The nose of a camera drone is a box: two horizontal plates, 20 mm apart, and two upright side cheeks. This part joins them at each corner.

- Datum: the axis of the plate screws, 3 mm inward from the cheek's inner face. An M3 screw comes down this axis through the upper plate and another comes up through the lower one; each reaches up to 6 mm in.
- One M3 screw comes through the cheek, 5 mm forward of the datum and midway between the plates. It also reaches 6 mm in.
- Room along the nose: 9 mm forward and 4.5 mm rearward of the datum, because of a video transmitter.
- Load: the nose weighs about 50 g and sees 600 m/s² in a hard landing, 30 N over four joints.
- Outdoor use; 16,000 a year.

Three screws from three sides have to meet in a very small piece, and the load is slight, so the threads set the size. I saw it from 20 x 6 mm flat bar of 6061-T6. The bar's width is the distance between the plates, so that height needs no machining.

The 6 mm thickness gives the cheek screw its full reach and puts the plate screws' axis in the middle, with 1.5 mm of metal on each side of the thread. The length is 11 mm: 5 mm between the two axes, and again 1.5 mm beyond each thread.

The vertical hole is drilled through at 2.5 mm and tapped 8 mm deep from both ends. It stays plain in the middle, where it passes the cross hole with 2.25 mm between them. All holes are drilled and tapped in a jig, and the block is anodised. The cross hole goes right through, so the same piece serves left and right.

The model, in CadQuery:

```python
"""Nose block. Tapped M3 from above and below for the plates, and across for a cheek.

The origin is the middle of the block, and -y points forward; the datum, the axis of the plate screws, lies at y = 2.5.
"""

import cadquery as cq

TUBE = 20
BLOCK_T, BLOCK_L, BLOCK_HOLE_Y, BLOCK_TAP = 6, 11, 2.5, 8  # four blocks join the plates and carry the camera's cheeks

block = cq.Workplane("XY").box(BLOCK_T, BLOCK_L, TUBE)
for side in (">Z", "<Z"):
    block = block.faces(side).workplane(origin=(0, BLOCK_HOLE_Y, 0)).cboreHole(2.5, 3, BLOCK_TAP)
block = block.faces(">X").workplane(origin=(0, -BLOCK_HOLE_Y, 0)).hole(3)

result = block
```
